Twenty-four of these lie level and parallel across a food hopper and keep fingers from the screw below, with gaps that start at 6 mm. The side walls lean outward and are 419.3 mm apart at the bars' underside; each bar rests on them with its ends. Two 10 mm round rails cross on top, 100 mm either side of the middle, and are joined to every bar. Powder must pass freely and not settle on the bars, which share up to 320 N of goods and are brushed and washed. That makes 2,400 a year.

A round rod has no flat land for powder to lie on, and it needs nothing but a saw cut. I take 4 mm 304 rod, 419.3 mm long, so that the ends just meet the leaning walls.

The diameter is a balance between strength and open area. Each bar carries 320 / 24 = 13 N, spread over its length. The longest span is the 200 mm between the rails; taken as simply supported, it sees 160 Nmm on a section modulus of 6.3 mm³, or 25 MPa. All 24 bars together block only 96 mm of the hopper's length.

The ends stay square and plain. Resistance welds at the rails sink the rods slightly into each other and leave no bead to clean round.

The part in FreeCAD (millimetres):

```python
"""Grate bar."""

import math

import FreeCAD as App
import Part
from FreeCAD import Vector

SLOPE = 60
TUBE_R = 70
HOPPER_W = 460
HOPPER_OUT = 555
THROAT_OUT = 20
GRATE_DROP = 32
GRATE_BAR = 4

COLLAR_Z = HOPPER_OUT * math.sin(math.radians(90 - SLOPE))
THROAT_Z = THROAT_OUT * math.sin(math.radians(90 - SLOPE))
GRATE_Z = COLLAR_Z - GRATE_DROP
GRATE_W = 2 * TUBE_R + (HOPPER_W - 2 * TUBE_R) * (GRATE_Z - GRATE_BAR / 2 - THROAT_Z) / (COLLAR_Z - THROAT_Z)
d = GRATE_BAR
length = GRATE_W

result = Part.makeCylinder(d / 2, length)
Part.show(result)
```
